A linear actuator raises a boom by pulling on a forked lever. This pin joins its rod eye to the fork. The datum is the lever's back face.

- Fork: two walls, from 0 to 10 mm and from 26.4 to 36 mm, each with a 10 mm bore.
- The back face has a recess 15 mm across and 2 mm deep round the bore.
- Rod eye: 15.6 mm wide, 10 mm bore, between the walls.
- A pedestal plate passes 2.7 mm behind the back face as the lever swings. The front side is open.
- Load: 1,000 N when the actuator stalls, with slow turning in the eye.
- A fitter removes it in the field with hand tools.
- Outdoors. Make 20 a year.

With the pedestal passing 2.7 mm behind the lever, nothing safe can stand proud there. The pin's head is therefore 14 mm across and only 2 mm thick, and lies flush in the recess.

The shank is 9.95 mm, so it slides through both walls and the eye by hand. It extends 3.7 mm past the front wall, where a groove takes an 8 mm E-clip with 0.2 mm of play. With the clip off and the boom at 40 degrees or lower, where the lever's end stands clear of the pedestal, the pin pushes out backward and frees the actuator. Only the actuator holds the boom up, so the fitter must prop the boom before he draws the pin, or it falls.

The fork holds the pin on both sides of the eye. Shear is 500 / 78 = 6 MPa. Taken as a beam 25 mm long with the load in its middle, bending is 1,000 x 25.2 / 4 / 96.7 = 65 MPa. 304 bar yields at about 200 and needs no coating outdoors. The pin is turned and parted off from one end, then faced.

The model, in CadQuery:

```python
"""Crank pin. z runs forward from the boom's middle; the lever's back face, flush with the pin's head, is at z = 35."""

import cadquery as cq

E_CLIP = {8: (16, 1)}  # DIN 6799 by groove: outside, thickness
RUN = 0.05  # play of a running pin, off the pin
FLOAT = 0.2  # end play behind a clip
BOOM_W = 50
LEVER_W = 36
LEVER_GAP = 10
CRANK_HEAD = (14, 2)  # sunk in the lever's back


def clip_groove(r, z, size):
    """The ring to cut for a clip's groove to diameter size, from z upward, in a shaft of radius r."""
    return cq.Workplane("XY", origin=(0, 0, z)).circle(r + 1).circle(size / 2).extrude(E_CLIP[size][1] + 0.05)


EYE_R = (10 - RUN) / 2
LEVER_Z = BOOM_W / 2 + LEVER_GAP
CRANK_CLIP, CRANK_SEAT = LEVER_Z + LEVER_W + FLOAT, LEVER_Z + CRANK_HEAD[1]


def make_crank_pin():
    head = (
        cq.Workplane("XY", origin=(0, 0, LEVER_Z))
        .circle(CRANK_HEAD[0] / 2)
        .extrude(CRANK_HEAD[1])
        .faces("<Z")
        .edges()
        .chamfer(0.5)
    )
    shank = (
        cq.Workplane("XY", origin=(0, 0, CRANK_SEAT))
        .circle(EYE_R)
        .extrude(CRANK_CLIP + 3.5 - CRANK_SEAT)
        .faces(">Z")
        .edges()
        .chamfer(0.8)
    )
    return head.union(shank).cut(clip_groove(EYE_R, CRANK_CLIP, 8))


result = make_crank_pin()
```
